Three 2.8 mm motor leads come up through an 18 mm hole in an aluminium housing, whose wall is 7 thick there, into a hollow base 41 square, and this joint has to keep out coolant (IP65) while the leads must not chafe on the hole's edge. Seen from the middle of the base, with y toward the motor's front, the hole lies at y = -7; an earth terminal, 8.5 wide and 16 long, is screwed to bare metal at x = -7, y = 10.5 and points along x; and M3 screws stand on a 32 square. The base has walls about 3 thick at its foot and a round recess there, 45 across and 0.8 deep, outside which its corners bear on the housing; 5,000 joints are made a year.

Seal and edge protection can be one piece, so the fitter can't forget either. That needs a collar on a flat plate, which is moulded and not cut; nitrile rubber stands the coolant.

The plate is 1 thick in the 0.8 recess, so it is squeezed by a fifth when the corners meet metal. Its outline is a 41 square trimmed to a 44.4 circle, and notches round the four screws locate it.

The collar fills the 18 mm hole with a wall of 1.6, which leaves a bore of 14.8 for the leads. At 11.5 long it passes right through the housing wall and covers the inner edge too. A slot, 21 x 10, leaves the metal bare for the earth terminal. It ends 5 from the plate's edge, so the rubber under the base's wall stays whole.

CAD program (CadQuery, mm):

```python
"""Base gasket. Its collar lines the housing's window, so that the leads rub on no edge; an opening leaves the housing bare for the earth terminal."""

import math
import cadquery as cq

WINDOW_D, WINDOW_Z = 18, 180  # for the motor leads
EARTH_X = -7
EARTH_Z = 162.5
MOULD_DRAFT = 1
POWER_Z = 173
POWER = dict(flange=41, holes=32, seat=45)
SOCKET_HOLE = 3.4
GASKET_T = 1
GASKET_SEAT_PLAY = 0.6
LINING_L, LINING_WALL, LUG_ROOM_L, LUG_ROOM_W = 11.5, 1.6, 21, 10


def tan(degrees):
    return math.tan(math.radians(degrees))


def square(side):
    return [(x * side / 2, y * side / 2) for x, y in ((1, 1), (-1, 1), (-1, -1), (1, -1))]


def gasket(socket):
    """It seals inside the four screws, which locate it by its notches."""
    seat = cq.Workplane("XY").circle((socket["seat"] - GASKET_SEAT_PLAY) / 2).extrude(GASKET_T)
    return (
        cq.Workplane("XY")
        .rect(socket["flange"], socket["flange"])
        .extrude(GASKET_T)
        .intersect(seat)
        .pushPoints(square(socket["holes"]))
        .circle(SOCKET_HOLE / 2)
        .cutBlind(GASKET_T)
    )


r, bore, lean = WINDOW_D / 2, WINDOW_D / 2 - LINING_WALL, LINING_L * tan(MOULD_DRAFT)
collar = (
    cq.Workplane("XZ", origin=(0, POWER_Z - WINDOW_Z, 0))
    .polyline([(bore, 0), (r, 0), (r - lean, -LINING_L), (bore + lean, -LINING_L)])
    .close()
    .revolve(360, (0, 0), (0, 1))
)
sheet = (
    gasket(POWER)
    .pushPoints([(0, POWER_Z - WINDOW_Z)])
    .circle(bore)
    .cutBlind(GASKET_T)
    .pushPoints([(EARTH_X + (LUG_ROOM_L - LUG_ROOM_W) / 2, POWER_Z - EARTH_Z)])
    .slot2D(LUG_ROOM_L, LUG_ROOM_W)
    .cutBlind(GASKET_T)
    .union(collar)
)

result = sheet
```
